- A hollow shaft that takes a motor's turn along a robot's forearm to a bevel gear. Datum: the gear's front face; sizes run rearward.
- On it: gear, bore 30, from 0 to 29, with an 8 x 5 x 22 key that is sunk 2.5 into the tube; ball bearing, bore 30, from 29 to 42; lip seal, bore 30, from 44 to 51.
- At the rear, a pulley hub from 1,004 to 1,052 with a 30 mm involute spline, module 1, 29 teeth, flanks of 25 degrees. The tube must slide out of it forward.
- Around it: another tube, bore 32, from 121 to 988.
- Inside it: a 16 mm shaft at up to 3,000 rpm, which needs two needle bearings (16 x 22 x 20) and a front seal (16 x 22 x 4). That shaft also has a bearing 145 ahead of the datum and a motor's spline from 1,104 on.
- A thrust bearing, 16 x 29, presses on the front end.
- Nothing may pass 1,051.
- Peak torque 28 N m, speed up to 3,000 rpm. 800 a year.

The two shafts fix most of the section: 30 outside leaves 1 mm to the outer tube, and a 19 bore leaves 1.5 mm round the inner shaft.

Drawn 42CrMo4 tube is sawn to 1,049 mm, reamed at both ends, keyseated, hobbed, induction hardened where the lip seal runs, and ground. The outside stays at one diameter, so the outer tube can pass over it.

The front end is reamed to 22 for the seal and a needle bearing. At the rear the 22 bore goes 160 deep. The second needle bearing sits at its bottom, which shortens the inner shaft's long span; I estimate that it whirls at 4,650 rpm, still to be tested.

The spline is 45 mm long. Ahead of it a neck of 26 lets the hob run out. The stress is highest under the keyseat, where 1.5 mm of wall stays: 28,000 / (2 x π x 13² x 1.5) = 18 MPa, which is low for this steel.

The lip seal rubs on the tube at up to π x 0.03 x 50 = 4.7 m/s, and plain 42CrMo4 is too soft for that: above 4 m/s the track should have 55 HRC, or the lip wears a groove and grease leaks out. So the tube is induction hardened to 55 HRC from 43 to 52 before it is ground. The hard layer is 1 mm deep when finished; the wall there is 5.5, so the rest stays tough.

The part in CadQuery (millimetres):

```python
"""A5 tube. z runs rearward from the robot's wrist axis; the datum, the gear's front face, lies at z = 308. The A6 shaft is the one inside the tube."""

import math
import cadquery as cq

FOREARM = 1100
ARM_REAR = 265
CROSS_5 = 287  # the shaft across the wrist that this tube's gear meets
SPLINE_MODULE = 1
SPLINE_PLAY = 0.06
SPLINE_ANGLE = 25  # as in the hub; ISO 4156 has 30 degrees, so the hob is a special one
RUN_OUT, RELIEF_DEPTH, RELIEF_CORNER = 13, 2, 0.8  # a neck with flanks of 45 degrees, in which the hob runs out
KEY_LENGTH = 22
KEY = (8, 5, 2.5)
SHAFT_SEAL = (16, 22, 4)
MITRE_SPAN = (21, 50)
MITRE_KEY = MITRE_SPAN[1] - KEY_LENGTH / 2 - 2
NEEDLE_BEARING = (16, 22, 20)

D, BORE = 30, 19
START = CROSS_5 + MITRE_SPAN[0]
A5_TUBE_END = FOREARM + ARM_REAR - 8
SPLINE_START = A5_TUBE_END - 47
CHAMFER = 0.3
NEEDLE_DEPTH = 160  # the rear needle bearing lies so deep in the A5 tube that the A6 shaft would whirl only at 4,650 rpm
SHAFT_SEAL_SEAT = SHAFT_SEAL[2] + 1
DRILL_POINT = 118


def polar(radius, angle):
    return radius * math.cos(math.radians(angle)), radius * math.sin(math.radians(angle))


def spline_flanks(d, root, tip, play=0):
    """The flanks of a shaft's teeth between two radii, three points each; one tooth looks to +x."""
    teeth, pressure = round(d / SPLINE_MODULE) - 1, math.radians(SPLINE_ANGLE)
    pitch = SPLINE_MODULE * teeth / 2

    def involute(r):
        a = math.acos(min(pitch * math.cos(pressure) / r, 1))
        return math.tan(a) - a

    flank = [(r, math.degrees((math.pi * SPLINE_MODULE / 2 - play) / (2 * pitch) + involute(pitch) - involute(r))) for r in (root, pitch, tip)]
    return [[polar(r, 360 * k / teeth - way * half) for r, half in flank[::way]] for k in range(teeth) for way in (1, -1)]


# induction hardened to 55 HRC from z = 351 to 360, where the lip seal runs
r, bore, seat = D / 2, BORE / 2, NEEDLE_BEARING[1] / 2
neck = r - RELIEF_DEPTH
neck_start, neck_end = SPLINE_START - RUN_OUT, SPLINE_START + RELIEF_DEPTH
front_seat = START + SHAFT_SEAL_SEAT + NEEDLE_BEARING[2]
rear_seat = A5_TUBE_END - NEEDLE_DEPTH
cone = (seat - bore) * math.tan(math.radians(90 - DRILL_POINT / 2))

piece = (
    cq.Workplane("XZ")
    .polyline([
        (seat, START),
        (r - CHAMFER, START),
        (r, START + CHAMFER),
        (r, neck_start),
        (neck, neck_start + RELIEF_DEPTH),
        (neck, neck_end - RELIEF_DEPTH),
        (r, neck_end),
        (r, A5_TUBE_END - CHAMFER),
        (r - CHAMFER, A5_TUBE_END),
        (seat, A5_TUBE_END),
        (seat, rear_seat),
        (bore, rear_seat - cone),
        (bore, front_seat + cone),
        (seat, front_seat),
    ])
    .close()
    .revolve(360, (0, 0, 0), (0, 1, 0))
    .edges()
    .filter(lambda e: e.geomType() == "CIRCLE" and abs(e.radius() - neck) < 1e-4)
    .fillet(RELIEF_CORNER)
)

# Keyseat, which looks to +x
width, _, key_seat = KEY
keyseat = (
    cq.Workplane("XY", origin=(r - key_seat, 0, CROSS_5 + MITRE_KEY))
    .box(key_seat + 1, width, KEY_LENGTH, centered=(False, True, True))
    .edges("|X")
    .fillet(width / 2 - 0.1)
)
piece = piece.cut(keyseat)

# Splines
flanks = spline_flanks(D, r - 1.75 * SPLINE_MODULE, r + 0.1, SPLINE_PLAY)
hob = cq.Workplane("XY", origin=(0, 0, SPLINE_START)).circle(D).moveTo(*flanks[0][0])
for arc, following in zip(flanks, flanks[1:] + flanks[:1]):
    hob = hob.threePointArc(arc[1], arc[2]).lineTo(*following[0])
hob = hob.close().extrude(A5_TUBE_END - SPLINE_START)

result = piece.cut(hob)
```
